- Turns a motor's rotation into the pull that closes a gripper. It must hold the grip with the motor off.
- Datum: rear face of the screw's bearing, on the axis; z forward.
- Bearing: 10 x 19 x 7, inner ring 13 mm outside, clamped by an M8 x 0.75 nut 4 mm high.
- Motor shaft from behind: 5 mm, two flats 3 mm apart and 6 long, ending at z = 2. It may lie 0.12 mm off the axis and must get no thrust.
- The bearing's retainer leaves a 14.5 mm opening behind z = 0.
- Bronze nut, Tr 6 x 1, 20 mm long. Its rear end moves between z = 14.7 and 31.3.
- Load: 700 N pulling forward, 0.59 N m.
- A 2.5 mm hex key must turn it from the front. A plug sits at z = 49.
- Greased, -10 to 50 °C. 400 a year.

Holding without power settles the thread. A 1 mm lead on 6 mm has a lead angle of 3.3°, so it can't be driven back while thread friction is above 0.056.

The screw is turned from 42CrMo4, with the bearing journal ground. At the 4.6 mm neck, 700 N gives 42 MPa and 0.59 N m adds 31 MPa of shear.

A 12.4 mm collar takes the pull onto the bearing. It stays inside the 13 mm inner ring, so it rubs on nothing that stands still, and it passes the retainer. The M8 thread ahead of the journal takes the lock nut.

The collar has a slot 3.24 mm wide and 5.5 deep for the motor's flats. The 0.24 mm of play takes the offset, and the slot's floor lies 0.5 mm beyond the shaft's end, so no thrust gets back. The price is about 7° of free turn.

The front end stops at z = 48.5 with a broached hex socket, 3.5 mm deep.

CAD program (FreeCAD, mm):

```python
"""Lead screw."""

import math
import FreeCAD as App
import Part
from FreeCAD import Vector

LEAD_IN = 0.3
SEAT_GRIP = 0.008  # k5 to m5 under a bearing's inner ring

FLATS_AF = 3
SCREW_D, SCREW_LEAD, SCREW_CORE, SCREW_GROOVE, SCREW_FLANK = 6, 1, 4.7, 0.33, 15  # the groove's width at its root
SCREW_BEARING = (10, 19, 7)
COLLAR_D, COLLAR_LONG, DRIVE_SLOT = 12.4, 3, (7.2, FLATS_AF + 0.24, 5.5)  # long, wide, deep; its play takes 0.12 of offset between motor shaft and screw
LOCK_D = 8
LOCK_RELIEF = (6.8, 5.6, 7.2)
LOCK_END, THREAD_FROM, THREAD_TO, SCREW_END, NECK_D = 11.4, 14, 46.5, 48.5, 4.6
RELEASE_AF, RELEASE_DEEP = 2.5, 3.5  # a hex key turns the screw by hand
RELEASE_PILOT = (2.55, RELEASE_DEEP + 1.5, 3.2, 118)  # diameter, depth, countersink diameter, point angle


def turned(profile):
    """The solid of a profile [(r, z), ...] about Z."""
    points = [Vector(r, 0, z) for r, z in profile]
    face = Part.Face(Part.makePolygon(points + points[:1]))
    return face.revolve(Vector(0, 0, 0), Vector(0, 0, 1), 360)


def pilot_hole(d, depth, sink, point):
    """A countersunk blind hole, down from z = 0."""
    r, wide = d / 2, sink / 2
    cone = r / math.tan(math.radians(point / 2))
    return turned([(0, 0), (wide, 0), (r, r - wide), (r, -depth), (0, -depth - cone)])


def lead_thread(body, root, crest, wide, start, end):
    """Cuts a trapezoidal groove, so wide at its root, turn by turn; on +X its first turn lies at start."""
    deep = (crest - root) / 2 + 0.1
    r, mouth = root / 2, wide / 2 + deep * math.tan(math.radians(SCREW_FLANK))
    section = Part.makePolygon([
        Vector(r, 0, -wide / 2), Vector(r + deep, 0, -mouth), Vector(r + deep, 0, mouth),
        Vector(r, 0, wide / 2), Vector(r, 0, -wide / 2),
    ])
    helix = Part.Wire(Part.makeHelix(SCREW_LEAD, SCREW_LEAD, r))
    groove = helix.makePipeShell([section], True, True)
    for k in range(math.ceil((end - start) / SCREW_LEAD)):
        body = body.cut(groove.translated(Vector(0, 0, start + k * SCREW_LEAD)))
    return body


def screw_profile():
    """From the collar to the nose; z = 0 bears on the bearing."""
    collar, journal, lock, tip, neck, c = COLLAR_D / 2, (SCREW_BEARING[0] + SEAT_GRIP) / 2, LOCK_D / 2, SCREW_D / 2, NECK_D / 2, LEAD_IN
    relief, start, end = LOCK_RELIEF[0] / 2, *LOCK_RELIEF[1:]
    return [(collar - c, -COLLAR_LONG), (collar, c - COLLAR_LONG), (collar, 0), (journal, 0), (journal, start - c), (journal - c, start),
            (relief, start), (relief, end), (lock, end), (lock, LOCK_END - (lock - relief)), (relief, LOCK_END), (neck, LOCK_END), (neck, THREAD_FROM),
            (tip, THREAD_FROM), (tip, THREAD_TO - (tip - neck)), (neck, THREAD_TO), (neck, SCREW_END - c), (neck - c, SCREW_END)]


def drive_slot():
    length, width, deep = DRIVE_SLOT
    r, x, z = width / 2, (length - width) / 2, -COLLAR_LONG
    wire = Part.Wire([
        Part.makeLine(Vector(-x, -r, z), Vector(x, -r, z)),
        Part.Arc(Vector(x, -r, z), Vector(x + r, 0, z), Vector(x, r, z)).toShape(),
        Part.makeLine(Vector(x, r, z), Vector(-x, r, z)),
        Part.Arc(Vector(-x, r, z), Vector(-x - r, 0, z), Vector(-x, -r, z)).toShape(),
    ])
    return Part.Face(wire).extrude(Vector(0, 0, deep))


body = turned([(0, -COLLAR_LONG), *screw_profile(), (0, SCREW_END)])
body.rotate(Vector(0, 0, 0), Vector(0, 0, 1), 90)  # keeps the seam off the thread's start

# drive slot, its mouth chamfered
body = body.cut(drive_slot())
mouth = [e for e in body.Edges
         if abs(e.CenterOfMass.z + COLLAR_LONG) < 1e-5 and e.Length < DRIVE_SLOT[0]]
body = body.makeChamfer(LEAD_IN, mouth)

# hex socket and its pilot
corner = RELEASE_AF / 2 / math.cos(math.radians(30))
hexagon = [Vector(corner * math.cos(math.radians(60 * i)), corner * math.sin(math.radians(60 * i)), SCREW_END) for i in range(6)]
socket = Part.Face(Part.makePolygon(hexagon + hexagon[:1])).extrude(Vector(0, 0, -RELEASE_DEEP))
body = body.cut(socket)
body = body.cut(pilot_hole(*RELEASE_PILOT).translated(Vector(0, 0, SCREW_END)))

body = lead_thread(body, SCREW_CORE, SCREW_D, SCREW_GROOVE, THREAD_FROM - SCREW_LEAD, THREAD_TO)

result = body
Part.show(result)
```
